Design the driven link of a gripper finger. Datum: its base pivot, with the link upright and x pointing outward.

A 6 mm shaft, 50 mm long, with flats 4.5 mm apart, turns the link. The flats' normal stands 13.8° above x. Between the link's sides at the base lie 31 mm of head and journals, reaching up to 25 mm from the pivot within the swing.

The jaw's pivot is 75 mm up: a 6 mm pin held firm in the link, through a jaw 14 mm thick over its bush flanges. Retaining rings on the pin leave 22.2 mm. The jaw's body comes within 6 mm of the pin's axis.

A parallel link, 9.5 mm wide, runs inside this one, at least 12.7 mm away between pivot lines. It bows 4 mm outward, 33 mm up from its own base pivot, which lies 14 mm inward of this link's and 5.5 mm higher.

Torque is 6.2 N m in normal work and 19 N m at worst. The gripper may be 60 mm deep. 1,000 a year.

The link has to straddle the head at one end and the jaw at the other, so I make it one piece with a fork at each end. A pair of plates would need joining and lining up.

The wide fork is 31.2 mm inside and 50 mm outside, which gives legs 9.4 mm thick. That thickness is set by the shaft's flats. They press on the legs with about 130 MPa at 6.2 N m and about 400 MPa at 19 N m. 7075-T6 yields near 500, while 6061 would give way.

The narrow fork is 14.2 mm inside and 22 mm outside, for 0.2 mm of play on each fit. Its eyes have a 5.5 mm radius and clear the jaw by 0.5 mm. The 9 mm wide body follows its neighbour's bow, because a straight one would touch it with the jaws shut.

It is milled from bar. One broach stroke cuts the flats in both legs, so they agree. An M3 set screw in each leg locks the shaft. Hard anodising protects the surface. The bores are masked for it, because a coat of 0.03 mm would close the flats' hole by about as much, and the shaft has only 0.01 mm of play there.

The model, in build123d:

```python
"""Outer link."""

import math
from build123d import *

STROKE = 140
LINK_L = 75  # pivot to pivot
PIVOT_X = 23.5
PIN_D = 6
FLATS_AF, FLATS_TURN = 4.5, 5  # the drive shaft's two flats, and their lean at mid stroke
SHAFT_PRESS, SHAFT_SLIP = 0.01, 0.01  # it is pressed into the crank, and slides through the link
LEDGE_X = 9.5  # the jaw's ledge, inside its inner pin
SHUT_GAP = 0.1  # between the ledges at the end of the controller's range
LINK_SHUT = math.degrees(math.asin((LEDGE_X + SHUT_GAP / 2 - PIVOT_X) / LINK_L))
LINK_OPEN = math.degrees(math.asin((LEDGE_X + SHUT_GAP / 2 + STROKE / 2 - PIVOT_X) / LINK_L))
LINK_MID = (LINK_SHUT + LINK_OPEN) / 2
LEAD_IN, MOUTH = 0.3, 0.2  # chamfers of bores and spigots, and of small holes
CORNER_R = 3.2  # inside corners of deep pockets
HEAD_D = 30
OUTER_W, OUTER_BOSS_R = 9, 7
EYE_R = 5.5  # at the jaw
KNEE_X, KNEE_Z, KNEE_R = 4, 33, 18
NECK_R = 4.2
FORK_D, TIP_D = 50, 22  # at the rated grip, 6.2 N m, the shaft's flats bear on the legs with 130 MPa
TAPER_END, TAPER_R = 55, 20
CROTCH_Z, CROTCH_D, CROTCH_R = 43, 21.5, 5.5
TIP_SLOT_L = 11.5
SIDE_PLAY = 0.2
LOCK_D = 3
OUTER_LOCK_TURN = LINK_MID - FLATS_TURN
JAW_WEB = 13
FLANGE_T = 0.5
FORK_GAP = HEAD_D + 2 * FLANGE_T + SIDE_PLAY
TOP = (Align.CENTER, Align.CENTER, Align.MAX)


def sin(angle):
    return math.sin(math.radians(angle))


def cos(angle):
    return math.cos(math.radians(angle))


def both(points):
    """The points and their mirror images across x = 0."""
    return [(side * x, z) for x, z in points for side in (1, -1)]


def symmetric(half):
    """A whole outline from its right half, which runs upward."""
    return [*half, *((-x, z) for x, z in reversed(half))]


def front(y):
    """A plane at y that looks to the front, with x to the right and z up."""
    return Plane.XZ.offset(-y)


def rear(y):
    return Plane((0, y, 0), x_dir=(-1, 0, 0), z_dir=(0, 1, 0))


def near(vertices, points, reach=0.01):
    return [v for v in vertices if any(math.dist((v.X, v.Y), p) < reach for p in points)]


def hole(d, depth):
    """A hole that goes down from the current locations."""
    Cylinder(d / 2, depth, align=TOP, mode=Mode.SUBTRACT)


def bore(d, depth, lead_in=LEAD_IN):
    """A hole with a lead-in."""
    hole(d, depth)
    Cone(d / 2, d / 2 + lead_in, lead_in, align=TOP, mode=Mode.SUBTRACT)


def link_outline(width, boss_r):
    """From the base pivot at the origin, over the knee, to the jaw pin."""
    with BuildSketch() as outline:
        with BuildLine():
            FilletPolyline((0, 0), (KNEE_X, KNEE_Z), (0, LINK_L), radius=KNEE_R)
            offset(amount=width / 2)
        make_face()
        Circle(boss_r)
        with Locations((0, LINK_L)):
            Circle(EYE_R)
        necks = [v for v in outline.vertices() if min(v.Y, LINK_L - v.Y) > 1 and abs(v.Y - KNEE_Z) > KNEE_R]
        fillet(necks, NECK_R)
    return outline.sketch


def fork_outline():
    """A link seen along its width: a wide fork astride the head, a narrow one astride the jaw."""
    start, end = -OUTER_BOSS_R - 1, LINK_L + EYE_R + 1
    wide, narrow = FORK_GAP / 2, (JAW_WEB + SIDE_PLAY) / 2 + FLANGE_T
    taper = [(FORK_D / 2, KNEE_Z), (TIP_D / 2, TAPER_END)]
    splay, crotch, root = (wide, KNEE_Z - 1.5), (CROTCH_D / 2, CROTCH_Z), (narrow, LINK_L - TIP_SLOT_L)
    with BuildSketch() as outline:
        Polygon(*symmetric([(FORK_D / 2, start), *taper, (TIP_D / 2, end)]), align=None)
        Polygon(*symmetric([(wide, start), splay, crotch]), align=None, mode=Mode.SUBTRACT)
        Polygon(*symmetric([root, (narrow, end)]), align=None, mode=Mode.SUBTRACT)
        for points, radius in ((taper, TAPER_R), ([splay], TAPER_R), ([crotch], CROTCH_R), ([root], CORNER_R)):
            fillet(near(outline.vertices(), both(points)), radius)
    return outline.sketch


def two_flats(more=0):
    with BuildSketch() as section:
        Circle((PIN_D + more) / 2)
        Rectangle(FLATS_AF + more, 2 * PIN_D, mode=Mode.INTERSECT)
    return section.sketch


def forked_link(width, boss_r):
    with BuildPart() as link:
        with BuildSketch(Plane.XZ):
            add(link_outline(width, boss_r))
        extrude(amount=FORK_D / 2, both=True)
        with BuildSketch(Plane.YZ):
            add(fork_outline())
        extrude(amount=2 * OUTER_BOSS_R, both=True, mode=Mode.INTERSECT)
        with Locations(front(-TIP_D / 2), rear(TIP_D / 2)), Locations((0, LINK_L)):
            bore(PIN_D, TIP_D / 2, MOUTH)
    return link.part


def lock_planes(turn, radius):
    """Square to the set screw of each leg, so far from the base pivot."""
    way = Vector(cos(turn), 0, sin(turn))
    return [Plane(way * radius + Vector(0, side * (FORK_D + FORK_GAP) / 4, 0), x_dir=(0, 1, 0), z_dir=way) for side in (-1, 1)]


with BuildPart() as link:
    add(forked_link(OUTER_W, OUTER_BOSS_R))
    with BuildSketch(Plane.XZ):
        add(two_flats(SHAFT_PRESS + SHAFT_SLIP), rotation=OUTER_LOCK_TURN)
    extrude(amount=FORK_D, both=True, mode=Mode.SUBTRACT)
    sides = link.faces().filter_by(Plane.XZ).group_by(Axis.Y)
    chamfer([edge for face in sides[0] + sides[-1] for edge in face.inner_wires().edges()], LEAD_IN)
    with Locations(*lock_planes(OUTER_LOCK_TURN, OUTER_BOSS_R)):
        hole(LOCK_D, OUTER_BOSS_R)

result = link.part
```
